- Two of these carry a xenon tank between a satellite's end walls. One end holds the tank fast; the other must let it grow by up to 4 mm. One design should serve both.
- Datum: the wall's inner face and the tank's axis.
- The mount stands on insulating washers 4 mm thick. Four M5 screws come from outside the wall, on an 80 mm circle at 45 degrees.
- The tank's bosses are 30 mm in diameter. The fixed one ends 40 mm from the wall, the free one 44 mm. A gas tube crosses 66 mm from the wall.
- The fixed boss has an M8 thread, 18 mm deep, and a 2.5 mm dowel that stands out 5 mm, 11 mm off the axis, midway between two of the wall screws.
- The full tank weighs 15.2 kg. At 35 g that is 5.2 kN lengthwise on the fixed end, or 2.6 kN sideways on each.
- 600 a year.

Everything but five holes is round, so the mount is turned from 6061-T6 bar.

A socket of 30.06 mm, 18 mm deep, takes either boss. The fixed one lands on the socket's floor, and an M8 screw pulls it down through a 9 mm hole. The free one stops 4 mm short and slides, with 14 mm still engaged. The mouth's chamfer takes 1 mm of that: 2,600/(30 × 13) = 7 MPa of bearing pressure. A 2.6 mm hole in the floor takes the dowel, which stops the tank turning.

The floor is 10 mm thick. Below it a 16 mm hollow admits the M8 head, so this screw is fitted before the mount goes to the wall.

The neck tapers from 50 to 40 mm. The flange is 100 mm wide and 10 mm thick, tapped M5 right through, because the screws come from outside. Lengthwise load puts 1.3 kN on each, about 92 MPa in an M5. Sideways load pulls harder: it acts up to 47 mm above the foot, and when it points at one screw, the opposite one takes 2,600 × 47/80 = 1.5 kN, about 108 MPa, which an M5 still bears easily. The top ends 8 mm short of the gas tube.

The part in build123d (millimetres):

```python
"""Tank mount. z = 0 is the flange's foot, which the washers hold 4 mm off the wall; z runs toward the tank."""

from math import cos, radians, sin
from build123d import *

END_X = 300
PANEL = 20
BREAK_T = 4
BOSS_D = 30
BOSS_END = 240
TANK_PCD = 80
TANK_KEY = 11
DOWEL_D = 2.5
DOWEL_L = 10
DOWN = (Align.CENTER, Align.CENTER, Align.MAX)
INNER_X = END_X - PANEL


def polar(r, angle):
    return r * cos(radians(angle)), r * sin(radians(angle))


def ring(pcd, angles=(45, 135, 225, 315)):
    return [polar(pcd / 2, angle) for angle in angles]


def chamfered(points):
    """A closed outline; a third number at a corner is its chamfer."""
    out = []
    for k, corner in enumerate(points):
        here = Vector(*corner[:2])
        if len(corner) == 2:
            out.append(tuple(corner))
            continue
        for other in (points[k - 1], points[(k + 1) % len(points)]):
            end = here + (Vector(*other[:2]) - here).normalized() * corner[2]
            out.append((end.X, end.Y))
    return out


def section(points, plane=Plane.XZ):
    """A sketch of straight lines, on the plane of a lathe's profile unless another is named."""
    with BuildSketch(plane) as sketch:
        with BuildLine():
            Polyline(*chamfered(points), close=True)
        make_face()
    return sketch.sketch


def drilled(d, depth):
    Cylinder(d / 2, depth, align=DOWN, mode=Mode.SUBTRACT)


def over(z=0.0):
    return lambda spots: [Location((x, y, z)) for x, y in spots]


MOUNT_FLOOR = INNER_X - BREAK_T - BOSS_END
TANK_MOUNT = [(8, 0), (50, 0, 0.5), (50, 10, 0.5), (25, 10), (20, MOUNT_FLOOR + 18, 0.5), (BOSS_D / 2 + 0.03, MOUNT_FLOOR + 18, 1), (BOSS_D / 2 + 0.03, MOUNT_FLOOR), (4.5, MOUNT_FLOOR), (4.5, MOUNT_FLOOR - 10), (8, MOUNT_FLOOR - 10)]

with BuildPart() as part:
    revolve(section(TANK_MOUNT), Axis.Z)
    with Locations(*over(10)(ring(TANK_PCD))):
        drilled(5, 10)
    with Locations((-TANK_KEY, 0, MOUNT_FLOOR)):
        drilled(DOWEL_D + 0.1, DOWEL_L / 2 + 1)

result = part.part
```
